The deck is the backbone of a small classroom rover. Positions are in mm from the middle of the axle, x across and y towards the tail.

- Two upright plates, 4.35 to 4.85 thick, stand across at y = -19.6 and 8.6. Their tabs pass up through the deck from x = ±12.5 and ±11.5 out to ±27.75.
- Knurled 4-40 nuts, 4 long, press into 4.0 holes at (0, -10.25) and (0, -0.75).
- The sensor bracket has a tenon 4.7 wide and 4.35 to 4.85 thick at (0, -31.05) and 4-40 screws at x = ±7.3.
- The caster is 19.5 wide. Its 2-56 nuts, 4 long, press into 3.2 holes at (±6.75, 106).
- A controller base uses 4-40 screws on a 28.5 square about (0, 51.5).
- Plugs of 7.6 × 2.5 pass through at y = 21.
- The tyres' inner faces are at x = ±32.25.
- A hand presses with 20 N midway between axle and caster.
- 5,000 a year, used indoors.

Everything meets in one flat plane, so the deck is a single laser-cut outline in 4.5 mm birch plywood. That thickness houses the 4 mm nuts.

It is 55.5 mm wide, which leaves 4.5 mm to each tyre, and 149 mm long. Behind y = 72 it narrows to the caster's 19.5 mm. The hand load bends it by 20 × 106/4 = 530 N mm, or 530/(55.5 × 4.5²/6) = 2.8 N/mm².

The notches for the tabs open at the edges, so the plates push straight up. They are 5.05 mm wide to take the thickest sheet with 0.2 mm to spare. They start at x = ±12.35 in front and ±11.35 behind, 0.15 mm inside the tabs.

The tenon gets a 5.0 × 5.05 mm mortise. The 4-40 screws get 3.2 mm clearance holes, and the plugs an 11 mm hole, since they measure 8.0 mm across their corners. Only 1.4 mm of wood remains outside each caster nut's hole, so those nuts must be pressed in squarely.

CAD program (FreeCAD, mm):

```python
"""Deck. In plan the origin is the middle of the axle; z = 0 is the deck's underside, 6.1 mm above the axle."""

import FreeCAD as App
import Part
from FreeCAD import Vector

PLY = 4.5  # sanded birch plywood
PLY_MOST = 4.85
NOTCH_W = PLY_MOST + 0.2  # across the sheet that stands in a notch or mortise
PLAY = 0.3  # between two cut edges
HOLE_4 = 3.2
SERVO_L = 23.2
SERVO_END = 6.1  # from the output to the nearer end
SERVO_MID = SERVO_END - SERVO_L / 2
DECK_W, NOSE_Y, NOSE_R = 55.5, -36.5, 4
SHOULDER_Y, SHOULDER_R = 72, 8
TAIL_W, TAIL_ROOT_Y, TAIL_Y, TAIL_R = 19.5, 98.5, 112.5, 1
CABLE_HOLE_D, CABLE_HOLE_Y = 11, 21
BASE_HOLES, BASE_HOLES_Y = 28.5, 51.5  # square pattern for the controller base
FRONT_SPACER_Y, REAR_SPACER_Y = [SERVO_MID + s * (SERVO_L + NOTCH_W) / 2 for s in (-1, 1)]  # their middles
TAB_X = 12.5
REAR_TAB_X = 11.5
CLAMP_SCREWS = 9.5
CRADLE_Y = -33.3
TENON_W = 4.7
T_PITCH = 14.6
CASTER_Y = 106
CASTER_HOLES = 13.5
CLAMP_INSERT_HOLE = 4
CASTER_INSERT_HOLE = 3.2
SIDES = (1, -1)  # left, right


def corners(solid, *points):
    """The upright edges of the deck that stand at these points."""
    middles = [Vector(x, y, PLY / 2) for x, y in points]
    return [e for e in solid.Edges if any(e.CenterOfMass.distanceToPoint(m) < 0.001 for m in middles)]


def both(*points):
    """These points and their mirror images across the centre line."""
    return [(s * x, y) for x, y in points for s in SIDES]


def slot(x, y, width):
    """A cutter for a notch or mortise with its middle at this point."""
    return Part.makeBox(width, NOTCH_W, PLY, Vector(x - width / 2, y - NOTCH_W / 2, 0))


def holes(diameter, *points):
    """Cutters for holes through the deck at these points."""
    return [Part.makeCylinder(diameter / 2, PLY, Vector(x, y, 0)) for x, y in points]


CLAMP_HOLES = [(0, SERVO_MID + s * CLAMP_SCREWS / 2) for s in SIDES]
CASTER_HOLE_XS = [s * CASTER_HOLES / 2 for s in SIDES]
CRADLE_MID = CRADLE_Y + PLY / 2

half = [(DECK_W / 2, NOSE_Y), (DECK_W / 2, SHOULDER_Y), (TAIL_W / 2, TAIL_ROOT_Y), (TAIL_W / 2, TAIL_Y)]
plan = [Vector(x, y, 0) for x, y in half + [(-x, y) for x, y in reversed(half)]]
deck = Part.Face(Part.makePolygon(plan + [plan[0]])).extrude(Vector(0, 0, PLY))
deck = deck.makeFillet(NOSE_R, corners(deck, *both(half[0])))
deck = deck.makeFillet(SHOULDER_R, corners(deck, *both(half[1])))
deck = deck.makeFillet(TAIL_R, corners(deck, *both(half[3])))

cutters = []
for y, tab_x in ((FRONT_SPACER_Y, TAB_X), (REAR_SPACER_Y, REAR_TAB_X)):  # notches for the spacers' tabs
    cutters += [slot(x, y, DECK_W - 2 * tab_x + PLAY) for x, y in both((DECK_W / 2, y))]
cutters.append(slot(0, CRADLE_MID, TENON_W + PLAY))
cutters += holes(CABLE_HOLE_D, (0, CABLE_HOLE_Y))
cutters += holes(HOLE_4, *both((T_PITCH / 2, CRADLE_MID)))
cutters += holes(HOLE_4, *both(*[(BASE_HOLES / 2, BASE_HOLES_Y + s * BASE_HOLES / 2) for s in SIDES]))
cutters += holes(CLAMP_INSERT_HOLE, *CLAMP_HOLES)
cutters += holes(CASTER_INSERT_HOLE, *[(x, CASTER_Y) for x in CASTER_HOLE_XS])

result = deck.cut(cutters)
Part.show(result)
```
